In an exoskeleton's joint drive, a steel motor shaft of 12 k5 turns at up to 3,500 rpm in two sealed 6801 bearings. This part keeps their inner rings apart. Measured from the shaft's shoulder, the lower bearing fills 0 to 5 and the upper one 11.5 to 16.5. The inner rings are 14.9 across at their faces, and the fixed housing between the bearings has a bore of 18. A fixed spring washer with a bore of 17 lies against the upper bearing. The rotor's hub is pressed on above, and seats the whole stack with up to about 4 kN. Each machine has four such drives, and 100 machines are built a year.

The gap between the rings sets the length at 6.5. The part must bear on the inner rings only, so I make it 14.5 outside, just under their 14.9. That also leaves 1.25 all round to the fixed washer.

The bore is 12.1, so it slips over the shaft without a press and the rings alone locate on the seat. With 0.2 chamfers on all edges, each end face runs from 12.5 to 14.1, or 33 mm². The 4 kN of the press then gives 120 MPa, which 42CrMo4 carries easily. It is turned and bored from bar, then blackened. The faces must be parallel, as a wedge here would tilt both inner rings on the shaft.

CAD program (build123d, mm):

```python
"""Bearing spacer. The shaft's axis is z, and its shoulder lies at z = 46.5 (GEAR_TOP)."""

from build123d import *

GEAR_TOP = 46.5
BOSS_TOP = 63


def outline(points, plane=Plane.XY):
    """A closed sketch through (u, v) or (u, v, corner radius)."""
    with BuildSketch(plane) as sketch:
        with BuildLine():
            Polyline(*[p[:2] for p in points], close=True)
        make_face()
        for p in points:
            if len(p) > 2 and p[2]:
                fillet(sketch.vertices().sort_by_distance((*p[:2], 0))[0], p[2])
    return sketch.sketch


def turned(start, outside, inside=(), edge=0.4):
    """Half section (r, z) of a turned piece from steps (diameter, up to z); its outer corners are chamfered."""
    def steps(rows):
        return [p for (d, z), low in zip(rows, [start] + [z for _, z in rows]) for p in ((d / 2, low), (d / 2, z))]
    points = steps(outside) + steps(inside or [(0, outside[-1][1])])[::-1]
    section = []
    for a, p, b in zip(points[-1:] + points, points, points[1:] + points[:1]):
        u, v = Vector(p) - Vector(a), Vector(b) - Vector(p)
        if p[0] and edge and u.cross(v).Z > 0 and min(u.length, v.length) > 2.6 * edge:
            section += [tuple(Vector(p) - u.normalized() * edge)[:2], tuple(Vector(p) + v.normalized() * edge)[:2]]
        else:
            section.append(p)
    return section


def spin(section):
    revolve(outline(section, Plane.XZ), Axis.Z)


BEARING_SPACER = turned(GEAR_TOP + 5, [(14.5, BOSS_TOP - 5)], [(12.1, BOSS_TOP - 5)], 0.2)

with BuildPart() as part:
    spin(BEARING_SPACER)

result = part.part
```
